The control processor on a network card gives off 20 W and needs its own cooler in the card's front-to-rear air stream.

Measure from the processor's centre and the board's top, with y along the air.

- The processor is 31 mm square. A heat pad on it, 26 mm square, has its top 3.0 mm above the board.
- A spring clip of 1.4 mm wire holds the cooler. Its straight middle runs along y at x = 0, with its underside 11.0 mm above the board, and presses down with 23 N.
- The clip's arms cross in front and behind, 19.6 mm from the centre. The cooler must stay between them.
- The next card leaves 38 mm of height over the board.
- The air arrives at up to 60 °C.
- 4,000 a year.

Straight fins along the air suit an extrusion, so the cooler is a sawn length of aluminium 6063-T6, black anodised. It is 38 mm long, which leaves 0.6 mm to the clip's arm at each end.

The base is 4 mm thick and 42.9 mm wide. Sixteen fins, 0.9 mm thick at 2.8 mm pitch, bring the height to 27 mm. Their free sides give about 16 × 2 × 23 × 38 = 28,000 mm². At 40 W/(m² K) that means 20 / (0.028 × 40) = 18 K above the air, to be tested. The gaps are 1.9 mm wide and 23 mm deep, which is demanding for the extrusion die.

An even number of fins leaves a gap in the middle. It is filled up to 8 mm, so the clip's wire rests at 11 mm above the board, with a fin on each side to keep it in place. A 2 mm slit crosses the fins at mid-length, from 10 mm up.

The model, in CadQuery:

```python
"""Processor heat sink. Its underside lies at z = 0, which is 3.0 mm above the board's top."""

import cadquery as cq

COOLER_L, COOLER_H, COOLER_BASE, COOLER_FIN, COOLER_PITCH, COOLER_FINS, COOLER_CUT = 38, 27, 4, 0.9, 2.8, 16, 2
COOLER_W = COOLER_PITCH * (COOLER_FINS - 1) + COOLER_FIN
CLIP_SEAT = 8

base = cq.Workplane("XY").rect(COOLER_W, COOLER_L).extrude(COOLER_BASE)
seat = cq.Workplane("XY").rect(COOLER_PITCH, COOLER_L).extrude(CLIP_SEAT)
fins = (
    cq.Workplane("XY")
    .rarray(COOLER_PITCH, 1, COOLER_FINS, 1)
    .rect(COOLER_FIN, COOLER_L)
    .extrude(COOLER_H)
)
cross_cut = (
    cq.Workplane("XY", origin=(0, 0, CLIP_SEAT + 2))
    .rect(2 * COOLER_W, COOLER_CUT)
    .extrude(COOLER_H - CLIP_SEAT - 2)
)

result = base.union(seat).union(fins).cut(cross_cut)
```
